The hopper of a sandblast cabinet ends in a flat trough, and this part covers the trough's right end so that dry abrasive slides to the drain, which takes a slope of 40°. From the drain's centre on the trough's upper face, the drain reaches 50 mm to each side, the upright rear wall is 58.5 mm behind, the front wall starts 59.5 mm ahead and rises forward at 50°, and the right wall starts 371 mm away and leans out 22.5° from upright; the trough's own 1.5 mm flanges stand up to 21.5 mm high inside these walls. It goes in from above once the walls are bolted together, faces up to 20 kg of abrasive, lets none behind it and leaves the front wall smooth outside; we need 3,000 a year.

Grit must slide along the trough, so the main face is a plane at 40°. It starts 114 mm from the drain's centre and meets the right wall 330 mm up. The valley between it and the front wall falls at only 34.5°, though, 5.5° too little, so some grit stays there, as it does on the 64 mm of level trough before the drain. For 40° in the valley the main face would have to stand at 50°; from the same height on the right wall it would then start 231 mm from the drain's centre and leave more grit on the level. No other shape cures it either: the hopper's top front corner lies only 568 mm above the trough and, in plan, at least 733 mm from the drain, so that even a straight line between them falls at under 38°. The need can't be met inside these walls, and the lead engineer must choose: accept the grit that stays, or change the brief to a drain that reaches 200 mm to each side, which with a 50° face would leave 31 mm of level trough. The part is drawn for the first choice: I keep 40°, and the cabinet's manual must tell the user to brush valley and trough down to the drain when the abrasive is changed. I laser-cut it from 1 mm DC01, fold it and powder coat it; every bend is straight, so it needs no press tool.

Each of its four sides has a 26 mm flange folded to its wall's angle, which makes a tray that can be bedded in sealant and bolted down all round. The foot flange lies flat on the trough and stops 38 mm short of the drain. The rear flange begins above the trough's flange, and the front edge is stepped in at the foot, so that the chute fits between those flanges. The lowest 30 mm or so of both edges therefore have no flange, and a bead of sealant must close the gaps of up to 2 mm there and at the tray's corners.

Screws through the front wall would show outside, so the front flange takes three studs pressed into that wall. The chute comes down along the right wall and meets the studs obliquely. Their holes are therefore slots, 8 mm wide and 21 mm long.

The part in CadQuery (millimetres):

```python
"""Chute right. Leads the abrasive along the trough to the drain. A tray: its four flanges are bedded and bolted on pan, rear panel, hopper side and hopper front,
and its foot is stepped to fit between the pan's flanges. It slides in down the side, and its slots take the front's studs.
The pan is the trough. Heights and places below are the cabinet's: x to the right, y to the rear, z up; the drain's centre on the trough's upper face is at (0, 240, 319.5).
The solid stands in the chute's own frame: x to the rear, y up the slope, z square to the main face and downward, with z = 0 on its underside.
Its origin is where the underside meets the right wall, 508.3 to the right of the drain's centre, 240 ahead of it and 330.5 above it."""

from math import acos, atan2, cos, degrees, radians, sin, tan
import cadquery as cq

WIDTH, DEPTH = 1220, 600
SIDE_X, WALL_Y = WIDTH / 2, DEPTH / 2
WAIST_Z = 888
SHEET = 1.5  # inside bend radii are one thickness throughout
LINER = 1  # the chute's sheet
M6_HOLE = 6.6
OVER_STUD = 8
PAN_Z = 318
HOPPER_SLOPE, HOPPER_LEAN = 50, 22.5  # front plate from level, side plates from upright
PAN_FLANGE, PAN_SEAM = 23, 0.5
DRAIN_Y = 240
CHUTE_SLOPE, CHUTE_Z, CHUTE_BOLT_Z, CHUTE_BOLT_Y = 40, 650, 665, (-40, 120)
CHUTE_FLANGE, CHUTE_EDGE_BOLT_Z, CHUTE_BOLT_IN, CHUTE_FOOT_BOLT_X, CHUTE_SLOT = 26, (390, 505, 620), 21, 99, 13


def sind(angle):
    return sin(radians(angle))


def cosd(angle):
    return cos(radians(angle))


def tand(angle):
    return tan(radians(angle))


def inset(corners, amounts):
    """A counter-clockwise outline with its edges moved inward, each by its own amount."""
    points, moved = [cq.Vector(*c) for c in corners], []
    for k, point in enumerate(points):
        a, b = (point - points[k - 1]).normalized(), (points[(k + 1) % len(points)] - point).normalized()
        moved.append(point + (b * amounts[k - 1] - a * amounts[k]) * (1 / a.cross(b).z))
    return moved


def setback(angle, sheet):
    return 2 * sheet * tand(angle / 2)


def flange(a, b, angle, trim_start, trim_end):
    """A flange folded toward -z, which is up in the cabinet, along the edge from a to b, with its bend."""
    leg = CHUTE_FLANGE - setback(angle, LINER)
    outer, inner = 2 * LINER, LINER
    return (
        cq.Workplane(cq.Plane(origin=a, xDir=(b - a).cross(cq.Vector(0, 0, 1)), normal=b - a))
        .workplane(offset=trim_start)
        .moveTo(0, 0)
        .threePointArc(
            (outer * sind(angle / 2), outer - outer * cosd(angle / 2)),
            (outer * sind(angle), outer - outer * cosd(angle)),
        )
        .polarLine(leg, angle)
        .polarLine(LINER, angle + 90)
        .polarLine(-leg, angle)
        .threePointArc((inner * sind(angle / 2), outer - inner * cosd(angle / 2)), (0, LINER))
        .close()
        .extrude((b - a).Length - trim_start - trim_end)
    )


INNER_X, INNER_Y = SIDE_X - SHEET, WALL_Y - SHEET


def hopper_x(z, inside=0):
    """The hopper's side at a height, so far inside its outer face."""
    return INNER_X - (WAIST_Z - z) * tand(HOPPER_LEAN) - inside / cosd(HOPPER_LEAN)


def hopper_y(z, inside=0):
    """The hopper's front at a height, so far inside its outer face."""
    return -INNER_Y + (WAIST_Z - z) / tand(HOPPER_SLOPE) + inside / sind(HOPPER_SLOPE)


def chute_x(z):
    """The chute's underside at a height."""
    return hopper_x(CHUTE_Z, SHEET) - (CHUTE_Z - z) / tand(CHUTE_SLOPE)


REAR = cq.Plane(origin=(0, WALL_Y, WAIST_Z), xDir=(-1, 0, 0), normal=(0, 1, 0))
HOPPER_FRONT = cq.Plane(origin=(0, -INNER_Y, WAIST_Z), xDir=(1, 0, 0), normal=(0, -sind(HOPPER_SLOPE), -cosd(HOPPER_SLOPE)))
HOPPER_SIDE = cq.Plane(origin=(INNER_X, 0, WAIST_Z), xDir=(0, 1, 0), normal=(cosd(HOPPER_LEAN), 0, -sind(HOPPER_LEAN)))
PAN = cq.Plane(origin=(0, DRAIN_Y, PAN_Z), xDir=(1, 0, 0), normal=(0, 0, -1))
CHUTE = cq.Location(cq.Plane(origin=(chute_x(CHUTE_Z), 0, CHUTE_Z), xDir=(0, 1, 0), normal=(sind(CHUTE_SLOPE), 0, -cosd(CHUTE_SLOPE))))

GRIP = SHEET + LINER


def on_wall(plane):
    """A workplane 1 outside a wall of the product, in the chute's own frame."""
    return cq.Workplane(cq.Plane(CHUTE.inverse * cq.Location(plane))).workplane(offset=1)


def bolt_holes(plane, points):
    return on_wall(plane).pushPoints(points).circle(M6_HOLE / 2).extrude(-(GRIP + 2))


foot_z, step_z = PAN_Z + SHEET, PAN_Z + PAN_FLANGE * sind(HOPPER_SLOPE) + SHEET
valley = [(hopper_y(z, inside), z) for z, inside in ((CHUTE_Z, SHEET), (step_z, SHEET), (step_z, 2 * SHEET), (foot_z, 2 * SHEET + PAN_SEAM))]
corners = [(y, (z - CHUTE_Z) / sind(CHUTE_SLOPE)) for y, z in ((INNER_Y, foot_z), (INNER_Y, CHUTE_Z), *valley)]
# edge: (angle, trim at its start, trim at its end)
folds = {
    0: (90, (PAN_FLANGE - SHEET) / sind(CHUTE_SLOPE), 0.5),
    1: (90 - HOPPER_LEAN - CHUTE_SLOPE, 0.5, 0.5),
    2: (degrees(acos(cosd(CHUTE_SLOPE) * cosd(HOPPER_SLOPE))), 0.5, 0),
    5: (CHUTE_SLOPE, 0.5, 1),
}
base = inset(corners, [setback(folds[k][0], LINER) if k in folds else 0 for k in range(len(corners))])

chute = cq.Workplane("XY").polyline([(p.x, p.y) for p in base]).close().extrude(-LINER)
for k, fold in folds.items():
    chute = chute.union(flange(base[k], base[(k + 1) % len(base)], *fold))

chute = (
    chute
    .cut(bolt_holes(HOPPER_SIDE, [(y, (CHUTE_BOLT_Z - WAIST_Z) / cosd(HOPPER_LEAN)) for y in CHUTE_BOLT_Y]))
    .cut(bolt_holes(REAR, [(CHUTE_BOLT_IN - chute_x(z), z - WAIST_Z) for z in CHUTE_EDGE_BOLT_Z]))
    .cut(bolt_holes(PAN, [(CHUTE_FOOT_BOLT_X, 0)]))
)

# each slot runs down from its stud
slot_angle = degrees(atan2(sind(HOPPER_SLOPE), tand(HOPPER_LEAN)))
slot_centres = [
    (
        chute_x(z) - CHUTE_BOLT_IN - CHUTE_SLOT / 2 * cosd(slot_angle),
        (z - WAIST_Z) / sind(HOPPER_SLOPE) - CHUTE_SLOT / 2 * sind(slot_angle),
    )
    for z in CHUTE_EDGE_BOLT_Z
]
slots = on_wall(HOPPER_FRONT).pushPoints(slot_centres).slot2D(CHUTE_SLOT + OVER_STUD, OVER_STUD, slot_angle).extrude(-(GRIP + 2))

result = chute.cut(slots)
```
